Design the rear fairing of a 200 km/h quadcopter. It closes the flow behind the body and behind four arms, and takes knocks on landing.

The datum is the arm plate's rear face, on the body axis:
- The body is 50.8 mm across here. Two M3 screws come through the plate at (±20.5, 0) and reach 6 mm into your part.
- Arms at 45°, 135°, 225° and 315° are 12 mm thick at radius 25 and 8 at radius 90.
- Each ends at a pointed pod centred at radius 105: 30 mm across, 14.4 at 33 mm back, 57.5 long. A groove 3.6 wide and 2.8 deep faces the body. The tail slides on from behind.
- Inside go a receiver, 12 x 4 x 19 mm, and a 66 mm dipole, 3 mm thick, square to the flight path.

Cooling air arrives through the plate and must leave. End within 140 mm of the datum. Build rate: 100 a year.

Long thin fins that get knocked call for PA12. Powder printing builds them hollow without supports, and 100 a year wouldn't repay a mould.

The body narrows to a cone that loses 0.2 mm of radius per millimetre and ends in a round tip 101 mm back. Its wall is about 2 mm. The fins shrink from 38 mm of chord at radius 26 to about 24 at the pods, with sides of about 1.3 mm round their hollows.

At each pod a tongue 3 mm wide and 2.5 mm high enters the groove with 0.3 mm of play, which steadies the fin's tip and still lets the tail slide off. The screws get 7 mm deep insert holes in 8 mm bosses that run into the wall.

The dipole lies in a 3.4 mm slot through two fin roots, open at the front so that it drops in. The receiver has a flat land. Four windows of 8 x 7.5 mm let the air out.

The model, in CadQuery:

```python
"""Tail.

Z runs forward along the body axis. The brief's datum, the rear face of the arm plate (here called the cross), lies at Z = -14.
"""

import math
import cadquery as cq

AFT = [(16, 30.6), (-14, 25.4), (-40, 20.3), (-66, 15.1)]  # then a straight cone with a round tip
TAIL_TAPER, TAIL_TIP_Z = 0.2, -110  # the cone's slope, and the station where the tip begins
OUTSIDE = 50  # length of the receiver's land, which runs on past the tail's mouth
WALL = 2
FIT = 0.3  # clearance a side between prints
GLUE_LINE = 0.2  # a side, in round seats
BOSS_D = 8
M3_INSERT_D = 4
M3_INSERT_HOLE_L = 7
ARMS = (45, 135, 225, 315)  # degrees from X
ARM_R = 105
PAD_D, PAD_T = 30, 6
CROSS_T = 8
CROSS_REAR = -PAD_T - CROSS_T
CROSS_R = 25.4
ARM_ROOT, ARM_TIP = (25, 12), (90, 8)  # radius, thickness
ROOT_BLEND = 4
FAIRING_CHORD = 9
FIN = [(10, 53), (19, 44), (26, 38), (36, 32), (50, 28), (70, 25), (98, 24)]  # radius, chord
FIN_CORE = [(30, 28), (50, 22), (70, 19), (86, 18)]  # radius, depth of the hollow
FIN_WALL = 1.3
TONGUE_H, TONGUE_W, TONGUE_L = 2.5, 3, 5  # slides in a groove of the pod cone and steadies the fin's tip
POD_L, POD_MID = 57.5, (33, 7.2)  # length; a point on the ogive
TAIL_SCREW_R = 20.5
TAIL_BOSS_L = 12
TAIL_ROOM_NECK, TAIL_ROOM_END = -98, -108  # the room ends in a point
OUTLET_Z, OUTLET_R, OUTLET_L, OUTLET_W = -56, 10, 8, 7.5
RECEIVER_SIZE, RECEIVER_R, RECEIVER_Z = (12, 4, 19), 18.8, -31
AERIAL_D, AERIAL_L, AERIAL_Z = 3, 66, -37  # the dipole lies square to the flight path, in two fin roots


def polar(radius, degrees):
    return radius * math.cos(math.radians(degrees)), radius * math.sin(math.radians(degrees))


def tail_skin():
    """The body behind the cross; it runs on ahead of it, so that the fins can blend in."""
    points = [cq.Vector(r, z) for z, r in AFT]
    slope = cq.Vector(-TAIL_TAPER, -1)
    shoulder = points[-1] + slope * (points[-1].y - TAIL_TIP_Z)
    tip = cq.Vector(0, TAIL_TIP_Z - shoulder.x * (slope.Length - TAIL_TAPER))
    return (
        cq.Workplane(cq.Plane((0, 0, 0), (0, -1, 0), (-1, 0, 0)))
        .spline(points, tangents=[points[1] - points[0], slope])
        .lineTo(shoulder.x, shoulder.y)
        .tangentArcPoint(tip, relative=False)
        .lineTo(0, points[0].y)
        .close()
        .revolve(360, (0, 0), (0, 1))
    )


def radial(station, degrees, radius):
    """A plane on the body's side whose z points outward and whose x points to the nose."""
    return cq.Plane((*polar(radius, degrees), station), (0, 0, 1), (*polar(1, degrees), 0))


def across_arm(radius, station):
    """A section plane of the arm that lies along X; its x points to the tail."""
    return cq.Plane((radius, 0, station), (0, 0, -1), (1, 0, 0))


def arm_half(radius):
    (r0, t0), (r1, t1) = ARM_ROOT, ARM_TIP
    return (t0 + (t1 - t0) * (radius - r0) / (r1 - r0)) / 2


def on_arms(part):
    """Copies on all four arms of a part that lies along X."""
    return cq.Workplane().newObject(
        [part.val().moved(cq.Location((0, 0, 0), (0, 0, 1), a)) for a in ARMS]
    )


def at_root(edge):
    """Whether the edge is a line in which a fairing meets the body."""
    return all(10 < math.hypot(p.x, p.y) < 30 and -70 < p.z < 5 for p in edge.positions([0, 0.5, 1]))


TAIL_SCREWS = [(TAIL_SCREW_R, 0), (-TAIL_SCREW_R, 0)]


def pod_ogive(grow=0):
    return (
        cq.Workplane("XZ")
        .moveTo(PAD_D / 2 + grow, 0)
        .threePointArc((POD_MID[1] + grow, -POD_MID[0]), (0, -POD_L - 3 * grow))
        .lineTo(0, 0)
        .close()
        .revolve(360, (0, 0), (0, 1))
    )


def fin_sides(radius, half, chord):
    """The two flanks of a fin's section, which meet at the trailing edge."""
    sides = cq.Workplane(across_arm(radius, CROSS_REAR))
    for side in (half, -half):
        sides = sides.bezier([(0, side), (0.3 * chord, side), (chord, 0.45 * side), (chord, 0)])
    return sides


def smooth_outline(section):
    """The closed outline of a section, its two flanks joined into one curve round the trailing edge."""
    return cq.Face.makeFromWires(section.wire().val()).clean().outerWire()


def trailing_fin():
    sections = []
    for radius, chord in FIN:
        half = arm_half(radius)
        sections.append(
            smooth_outline(
                fin_sides(radius, half, chord)
                .moveTo(0, 0)
                .ellipseArc(FAIRING_CHORD + 1, half, 90, 270, startAtCurrent=False)
            )
        )
    return cq.Workplane(obj=cq.Solid.makeLoft(sections)).clean()


def fin_core():
    sections = []
    for radius, depth in FIN_CORE:
        half = arm_half(radius) - FIN_WALL
        sections.append(
            smooth_outline(
                fin_sides(radius, half, depth)
                .moveTo(0, half)
                .lineTo(-1, half)
                .lineTo(-1, -half)
                .lineTo(0, -half)
            )
        )
    return cq.Workplane(obj=cq.Solid.makeLoft(sections)).clean()


neck = CROSS_R - WALL + TAIL_TAPER * (TAIL_ROOM_NECK - CROSS_REAR)
room = (
    cq.Workplane("YZ")
    .polyline([(0, TAIL_ROOM_END), (neck, TAIL_ROOM_NECK), (CROSS_R - WALL, CROSS_REAR), (0, CROSS_REAR)])
    .close()
    .revolve(360, (0, 0), (0, 1))
)
bosses = (  # two bosses, which run into the wall
    cq.Workplane(origin=(0, 0, CROSS_REAR))
    .pushPoints([(TAIL_SCREW_R + BOSS_D / 2, 0), (-TAIL_SCREW_R - BOSS_D / 2, 0)])
    .slot2D(2 * BOSS_D, BOSS_D)
    .extrude(-TAIL_BOSS_L)
)
land = (  # a flat land for the receiver, up to the tail's mouth
    cq.Workplane(origin=(0, -WALL / 2, -RECEIVER_SIZE[2] / 2 - 1))
    .rect(RECEIVER_SIZE[0] + 1, WALL)
    .extrude(OUTSIDE)
    .rotate((0, 0, 0), (1, 0, 0), math.degrees(math.atan(TAIL_TAPER)))
    .translate((0, -RECEIVER_R, RECEIVER_Z))
)
aerial_d = AERIAL_D + 2 * GLUE_LINE
aerial = (  # a slot for the dipole, in two fin roots
    cq.Workplane(radial(AERIAL_Z, ARMS[0], 0))
    .center(CROSS_REAR - AERIAL_Z, 0)
    .slot2D(2 * (CROSS_REAR - AERIAL_Z) + aerial_d, aerial_d)
    .extrude(AERIAL_L / 2 + FIT, both=True)
)
room = room.cut(bosses).cut(land).union(aerial)

tail = tail_skin().union(on_arms(trailing_fin()))
tail = tail.edges("%BSPLINE").filter(at_root).fillet(ROOT_BLEND)
tail = tail.cut(cq.Workplane(origin=(0, 0, CROSS_REAR)).rect(2 * ARM_R, 2 * ARM_R).extrude(OUTSIDE))
tail = tail.cut(on_arms(pod_ogive(FIT).translate((ARM_R, 0, CROSS_REAR + 0.1))))

tongue = (
    cq.Workplane(origin=(ARM_R - PAD_D / 2, 0, CROSS_REAR))
    .rect(2 * TONGUE_H, TONGUE_W)
    .extrude(-TONGUE_L)
)
tail = tail.union(on_arms(tongue)).cut(on_arms(fin_core())).cut(room)

tail = tail.cut(
    cq.Workplane(origin=(0, 0, CROSS_REAR))
    .pushPoints(TAIL_SCREWS)
    .circle(M3_INSERT_D / 2)
    .extrude(-M3_INSERT_HOLE_L)
)
for a in ARMS:
    tail = tail.cut(
        cq.Workplane(radial(OUTLET_Z, a - 45, OUTLET_R)).rect(OUTLET_L, OUTLET_W).extrude(OUTLET_R)
    )

result = tail
```
